Under a tilting patient bed runs a cross beam, and this part hides it from below and from the front on one side of the bed's spine. Taking the beam's lower rear edge as datum, the beam is 60 mm deep and 100 mm high; the part fits between two upright steel plates 426 mm apart, and must stay behind the front edge of the outer one, which runs from 73 mm forward and 24 mm down to 85 mm forward and 28 mm up, and from there at 45° to 189 mm forward and 132 mm up. It carries nothing but its own weight and a knock from a foot or hand, is in plain view, gets wiped with disinfectant, and is needed 120 times a year.

This is a cover between two steel plates, so thin steel sheet welded to both is the simplest answer and needs no screws in view. I use 1.5 mm S235, laser-cut, its edges broken by hand, bent, and powder-coated with the frame.

The section follows the outer plate's edge. A 68 mm flat runs under the beam and clears it by 18.5 mm. A 78° bend turns it up for 46 mm, and a 32° bend the other way leads into a 132 mm slope, which ends 174 mm forward and 125 mm up, just inside the plate's corner.

Both bends have a 3 mm inside radius, twice the thickness. They also stiffen the sheet across its 426 mm width, so it needs no ribs or folded rims.

CAD program (build123d, mm):

```python
"""Apron. The origin is its lower rear edge, 20 mm straight below the beam's; x points forward, y up and z across the bed."""

import math
from build123d import *

SPINE_Y = 54
SPINE_T = 8
END_Y = 488
APRON_RUNS = (68, (78, 3), 46, (-32, 3), 132)
APRON_T = 1.5


def sin(a):
    return math.sin(math.radians(a))


def cos(a):
    return math.cos(math.radians(a))


def polar(r, a):
    return (r * cos(a), r * sin(a))


def band(runs, t):
    """The edge of a strip t thick that starts at the origin along +x: lengths, and (angle, inside radius) turning left."""
    at, heading, faces = Vector(), 0, []
    for run in runs:
        left = Vector(*polar(1, heading + 90))
        if isinstance(run, tuple):
            angle, r = run
            centre = at + left * (r + t if angle > 0 else -r)
            faces.append(Face.revolve(Edge.make_line(at, at + left * t), abs(angle), Axis(centre, (0, 0, angle))))
            at, heading = centre + (at - centre).rotate(Axis.Z, angle), heading + angle
        else:
            end = at + Vector(*polar(run, heading))
            faces.append(Face(Wire.make_polygon([at, end, end + left * t, at + left * t])))
            at = end
    return faces


runs = APRON_RUNS
t = APRON_T
width = END_Y - SPINE_Y - SPINE_T

with BuildPart() as strip:
    for face in band(runs, t):
        extrude(face, width, dir=(0, 0, 1))

result = strip.part
```
